- Covers the 24 V shoulder drive of a therapy chair; staff see it and wipe it daily.
- Datum: the output shaft's axis on the seam with the rear cover; x sideways, y up.
- Inside: gearbox x = -39 to 44, y = -62 to 39, 58 mm deep, its corner at x = -39, y = -62 rounded to 16 mm; sensor on the shaft to 64.5 mm; motor at y = -33, 48 mm thick as far as x = 80, then 36 mm, reaching x = 128.
- The 20 mm shaft comes out in front.
- Two M4 threaded posts, 65 mm tall, stand at x = -30 and 110, y = 43.
- A cord grommet with a 9 mm neck sits in the seam below, at x = 104.
- The face takes a 0.5 mm film.
- Room: plates at x = -63, a sleeve at y = -78, a screw that sweeps past 74.5 mm in front.
- 300 a year.

This is a deep shell with holes in two directions and a face on show. Thermoforming would thin its corners and leave every opening to be trimmed, so I mould it, in flame-retardant ABS because it encloses a motor and its wiring.

The outline is 202 × 156 mm with bowed sides. Walls are 2.5 mm, or 2 mm under the film, with 1.5° of draft. The inner face rests on the 65 mm posts, which puts the outside at 67.5 mm: 0.5 mm clear of the sensor and 7 mm clear of the sweeping screw.

Two 4.5 mm holes take the screws, and a 22 mm hole passes the shaft with 1 mm to spare all round. The cord's hole is centred on the seam, so this cover has half of it and the grommet is trapped as the halves close. A 0.5 mm recess, 15 mm in from the outline, protects the film's edge from wiping.

CAD program (CadQuery, mm):

```python
"""Head front cover. The origin is the middle of the outline, on the seam; the shaft's axis is at x = -40, y = -1, and z points out of the face."""

import cadquery as cq

AXIS_X = 83
CLEAR = {3: 3.4, 4: 4.5, 5: 5.5, 6: 6.6, 8: 9}
DRAFT, WALL = 1.5, 2.5  # mouldings
HEAD_SIZE = (202, 156, 13, 15, 26)
HEAD_MID = (AXIS_X + 40, 94)
HEAD_FRONT = 67.5
PANEL_RIM = 15
PANEL_T = 0.5
AXIS_Z = 93
FACE_SCREWS = [(-70, 42), (70, 42)]
BUSH_BEARING = 14
SHAFT_CLEAR = 22
BUSH_D = 9


def pillow(size, inset=0):
    """A rectangle with bowed sides and round corners: width, height, bow of the sides, bow of top and bottom, corner radius."""
    w, h, side_bow, top_bow, radius = size
    shape = cq.Sketch().rect(2 * w, 2 * h)
    for side, (reach, bow, chord) in enumerate([(w / 2, side_bow, h / 2 - top_bow), (h / 2, top_bow, w / 2 - side_bow)] * 2):
        arc = round((chord ** 2 + bow ** 2) / 2 / bow)
        turn = cq.Location((0, 0, 0), (0, 0, 1), 90 * side)
        shape = shape.push([turn * cq.Location((arc - reach, 0, 0))]).circle(arc - inset, mode="i")
    return shape.reset().vertices().fillet(radius - inset).reset()


def dome(sketch, height, radius, draft=DRAFT):
    """A drafted body with a rounded top edge."""
    return (
        cq.Workplane("XY")
        .placeSketch(sketch)
        .extrude(height, taper=draft)
        .faces(">Z")
        .edges()
        .fillet(radius)
    )


SHAFT_HOLE = (AXIS_X - HEAD_MID[0], AXIS_Z - HEAD_MID[1])


def head_bush(d, depth):
    """Where the cord leaves the seam, in the bowed under side."""
    w, h, side_bow, bow, _ = HEAD_SIZE
    arc = round(((w / 2 - side_bow) ** 2 + bow ** 2) / 2 / bow)
    return (
        cq.Workplane("XZ", origin=(0, -arc - 1, 0))
        .circle(d / 2)
        .extrude(-depth)
        .rotate((0, 0, 0), (0, 0, 1), BUSH_BEARING)
        .translate((0, arc - h / 2, 0))
    )


front = cq.Workplane("XY", origin=(0, 0, HEAD_FRONT))
panel = front.placeSketch(pillow(HEAD_SIZE, PANEL_RIM)).extrude(-PANEL_T)
shaft_hole = front.pushPoints([SHAFT_HOLE]).circle(SHAFT_CLEAR / 2).extrude(-WALL)
screw_holes = front.pushPoints(FACE_SCREWS).circle(CLEAR[4] / 2).extrude(-WALL)

cover = (
    dome(pillow(HEAD_SIZE), HEAD_FRONT, 12)
    .cut(panel)
    .cut(dome(pillow(HEAD_SIZE, WALL), HEAD_FRONT - WALL, 12 - WALL))
    .cut(shaft_hole)
    .cut(head_bush(BUSH_D, 2 * WALL))
    .cut(screw_holes)
)

result = cover
```
